An inspection robot hangs from a conductor by a centre wheel, and this upright plate links its body to that wheel's swing drive. Heights count from the top of the foot plate to which it is welded; a stiffening rib is welded to its front.

The drive's holder bolts to the back, centred at 124.3 mm, by four M2.5 screws on a 16 mm circle. Two 4 mm dowels, at diagonally opposite corners 7.5 mm across and 10.5 mm up or down from that centre, sit 3.5 mm deep in the plate. The claw turns above 151 mm.

The wheel meets the conductor at 388 mm, in a plane 22.3 mm in front of the back face. It carries 90 N, and can pull 60 N along the line, parallel to the plate. Ten a year, for outdoor use.

The pull along the line governs: 60 N × 388 mm = 23.3 N m at the foot. A plate 33 mm wide and 6.35 mm thick has a section modulus of 6.35 × 33² / 6 = 1150 mm³, so it sees 20 MPa. That is modest even for metal softened by welding.

I choose 5052 because it welds well, and laser-cut the outline. The plate is 148.3 mm high and ends 3 mm below the turning claw.

The thickness also serves the dowels. Their holes are reamed 3.8 mm deep from the back and, with the drill's point, end inside the plate. The front stays closed, and 3.5 mm of each dowel is gripped. The four M2.5 holes go right through for full threads. Threads and dowel holes are made in one jig after welding, since weld heat would move them.

CAD program (build123d, mm):

```python
"""Mast. x along the box, y up from the foot, z toward the rib."""

import math
from build123d import *

def ring(d, count, x=0):
    return [(x + d / 2 * math.cos(2 * math.pi * k / count), d / 2 * math.sin(2 * math.pi * k / count)) for k in range(count)]


PLATE = 2.28
THICK = 4.76
BLOCK = 6.35
S_CIRCLE = 16
BOX_H = 231
TOP_Z = BOX_H - PLATE
MAST_WIDE = 33
MAST_TOP = 377
MAST_SERVO_Z = 353
MAST_THICK = BLOCK
DOWEL = 4
DOWELS = [(way * 7.5, way * 10.5) for way in (-1, 1)]
DOWEL_CORE = DOWEL - 0.2
DOWEL_TIGHT = DOWEL - 0.02
DOWEL_REAMED = 3.8
CUT = Mode.SUBTRACT
HIGH = (Align.CENTER, Align.CENTER, Align.MAX)


def face(origin=(0, 0, 0), z=(0, 0, 1), x=(1, 0, 0)):
    return Plane(origin, x_dir=x, z_dir=z)


def holes(points, d, plane=Plane.XY, depth=THICK):
    with Locations(plane), Locations(*points):
        Hole(d / 2, depth)


def blind_holes(points, plane, d, deep, core, drilled):
    """Finished to d, in a deeper core hole that ends in the drill's point."""
    with Locations(plane), Locations(*points):
        Cylinder(d / 2, deep, align=HIGH, mode=CUT)
        Cylinder(core / 2, drilled, align=HIGH, mode=CUT)
        with Locations((0, 0, -drilled)):
            Cone(0, core / 2, core / 2 / math.tan(math.radians(59)), align=HIGH, mode=CUT)


foot = TOP_Z
with BuildPart() as part:
    with BuildSketch() as sketch:
        Rectangle(MAST_WIDE, MAST_TOP - foot, align=(Align.CENTER, Align.MIN))
        fillet(sketch.vertices().group_by(Axis.Y)[-1], 1.5)
    extrude(amount=MAST_THICK)
    holes([(x, MAST_SERVO_Z - foot + y) for x, y in ring(S_CIRCLE, 4)], 2.5, depth=MAST_THICK)
    blind_holes(DOWELS, face((0, MAST_SERVO_Z - foot, 0), (0, 0, -1)), DOWEL_TIGHT, DOWEL_REAMED, DOWEL_CORE, DOWEL_REAMED + 0.5)

result = part.part
```
